Two of these bars carry the electric motor and oil pump of a hydraulic ride.

- Motor and pump weigh 48.5 kg together and run at 1,440 rpm, or 24 Hz. The first vertical resonance should lie above twice that.
- The bar bridges two cross members whose undersides are level. Their facing sides are 452.5 mm apart; the members are 50 and 100 mm wide.
- A girder 60 mm high runs under both members, parallel to the bars and 2 mm from the side of one of them.
- Measured from the inner side of the 50 mm member, the motor's M10 bolts stand at 200.5 and 340.5 mm. They come from above and reach 13 mm below the floor sheet.
- The floor sheet lies level with the members' undersides, 100 mm above the ground. A spanner can't easily get below it.
- Needed: 120 a year.

Stiffness decides this bar, not strength. Each bar carries 238 N. As a simple beam of 40 × 25 mm over 452.5 mm, it sags 0.042 mm, which puts the vertical resonance near 77 Hz before the frame's own give. An 18 mm thick bar would come down to about 47 Hz, just under the 48 Hz limit.

The bar is sawn from S235 flat, 530 mm long. It laps 40 mm under one member and 37.5 mm under the other. Each lap is welded along the side away from the girder and across the bar's end, since a torch can't reach into the 2 mm gap beside the girder.

Two M10 threads go right through, 140 mm apart. The motor bolts screw in from above, so nobody has to hold a nut under the base. The solid 25 mm section gives the bolts' 13 mm full thread, which a thin-walled tube would not.

CAD program (FreeCAD, mm):

```python
"""Motor bar. x runs along it from its middle, z up from its underside; the 50 mm member's inner side is at x = -225."""

import FreeCAD as App
import Part
from FreeCAD import Vector

SIDES = (1, -1)
RAIL = (50, 40, 3, 4)
BASE_L = 1715
BAY_Y = BASE_L / 2 - RAIL[0]
MOTOR_Y = -662
MOTOR_FEET = (190, 140)
MOTOR_FEET_AT = 125
MOTOR_BAR, MOTOR_BAR_LAP = (40, 25, 530), 40
MOTOR_BAR_Y = MOTOR_BAR[2] / 2 - BAY_Y - MOTOR_BAR_LAP
MOTOR_BAR_HOLES = [(MOTOR_Y + MOTOR_FEET_AT + s * MOTOR_FEET[1] / 2 - MOTOR_BAR_Y, 0) for s in SIDES]
size = MOTOR_BAR
holes = MOTOR_BAR_HOLES
d = 10

part = Part.makeBox(size[2], size[0], size[1], Vector(-size[2] / 2, -size[0] / 2, 0))
for x, y in holes:
    part = part.cut(Part.makeCylinder(d / 2, size[1] + 2, Vector(x, y, -1)))

result = part
Part.show(result)
```
